This circuit board turns 24 V AC into pulses for an ionizer bar, and takes the force of its power plug. Datum: middle of the board's outer end; x inward, y across.

- It slides endwise into a channel 22 wide, with side grooves 1.9 high. The channel's end face, 2 mm of wall on each side, lies at x = 2.5. An end cap's wall lies at x = -0.2.
- Free length inside: up to x = 100.
- Jack: mouth at x = -2; pegs of 2.2 at (4.2, ±6); pins of 0.6 at (6.5, -1.53), (9.04, -0.51), (6.5, 0.51) and (9.04, 1.53).
- Lamp: two 0.6 leads at x = 15.5, y = ±1.27.
- Output header: two pins at x = 87, y = ±1.98, in 1.7 holes.
- The plug pushes or pulls with 40 N.
- 3,000 a year.

The grooves suit standard 1.6 mm FR4, cut 21.6 mm wide for 0.2 mm of play a side. At 94 mm long it reaches past the header and stops 6 mm short of the limit.

The groove guides the board but can't stop it endwise, so the outer 2.5 mm widens to 25.2 mm. These ears overlap the channel's wall by 1.6 mm on each side. A push of 40 N on two patches of 1.6 x 1.6 mm gives about 8 MPa. On a pull they meet the cap after 0.2 mm, so the board is trapped without screws.

A cutter leaves a radius in an inside corner, which would keep the ears off the end face. A relief of 0.5 mm radius behind each ear lets them seat flat. The inner corners are rounded to help the board into the grooves.

The pegs get 2.3 mm holes, a close fit, so the solder doesn't take the plug's force alone. The jack's pins and the lamp's leads get 0.9 mm.

The model, in FreeCAD:

```python
"""Driver board. It slides in the housing's grooves until its ears meet the housing's end."""

import FreeCAD as App
import Part
from FreeCAD import Vector

LENGTH = 559
LAMP_X = -262
CAP_STOP = 4.5
PLATE_W = 21.6
LED_PITCH = 2.54
LED_HOLE = 0.9
BOARD_T = 1.6
BOARD_R = 0.5
DRIVER_L, EAR_L, EAR_W = 94, 2.5, 25.2
HEADER_X, HEADER_PITCH, HEADER_HOLE = 87, 3.96, 1.7  # JST B2P-VH, for the plug of the pulse pair
JACK_PINS = [(8.5, -1.53), (11.04, -0.51), (8.5, 0.51), (11.04, 1.53)]  # from the mouth
JACK_PEGS = [(6.2, 6), (6.2, -6)]
PEG_HOLE = 2.3
JACK_PIN_HOLE = 0.9
PROFILE_L = LENGTH - 2 * CAP_STOP
DRIVER_X = -PROFILE_L / 2 - EAR_L
JACK_X, LED_X = -LENGTH / 2 - DRIVER_X, LAMP_X - DRIVER_X
HEADER_PINS = [(HEADER_X, side * HEADER_PITCH / 2) for side in (1, -1)]


def relief(side):
    """Router relief behind the ear on one side."""
    y = side * PLATE_W / 2
    return Part.Arc(
        Vector(EAR_L, y, 0),
        Vector(EAR_L + BOARD_R, y - side * BOARD_R, 0),
        Vector(EAR_L + 2 * BOARD_R, y, 0),
    ).toShape()


plate = Part.makePolygon([
    Vector(EAR_L + 2 * BOARD_R, -PLATE_W / 2, 0),
    Vector(DRIVER_L, -PLATE_W / 2, 0),
    Vector(DRIVER_L, PLATE_W / 2, 0),
    Vector(EAR_L + 2 * BOARD_R, PLATE_W / 2, 0),
])
ears = Part.makePolygon([
    Vector(EAR_L, PLATE_W / 2, 0),
    Vector(EAR_L, EAR_W / 2, 0),
    Vector(0, EAR_W / 2, 0),
    Vector(0, -EAR_W / 2, 0),
    Vector(EAR_L, -EAR_W / 2, 0),
    Vector(EAR_L, -PLATE_W / 2, 0),
])
outline = Part.Wire(plate.Edges + [relief(1)] + ears.Edges + [relief(-1)])
board = Part.Face(outline).extrude(Vector(0, 0, BOARD_T))

corners = [e for e in board.Edges
           if e.CenterOfMass.x > DRIVER_L - 0.01 and abs(e.Length - BOARD_T) < 0.01]
board = board.makeFillet(2 * BOARD_R, corners)

holes = []
for places, d in (
    ([(JACK_X + x, y) for x, y in JACK_PEGS], PEG_HOLE),
    ([(JACK_X + x, y) for x, y in JACK_PINS], JACK_PIN_HOLE),
    ([(LED_X, LED_PITCH / 2), (LED_X, -LED_PITCH / 2)], LED_HOLE),
    (HEADER_PINS, HEADER_HOLE),
):
    for x, y in places:
        holes.append(Part.makeCylinder(d / 2, BOARD_T + 2, Vector(x, y, -1)))

result = board.cut(holes)
Part.show(result)
```
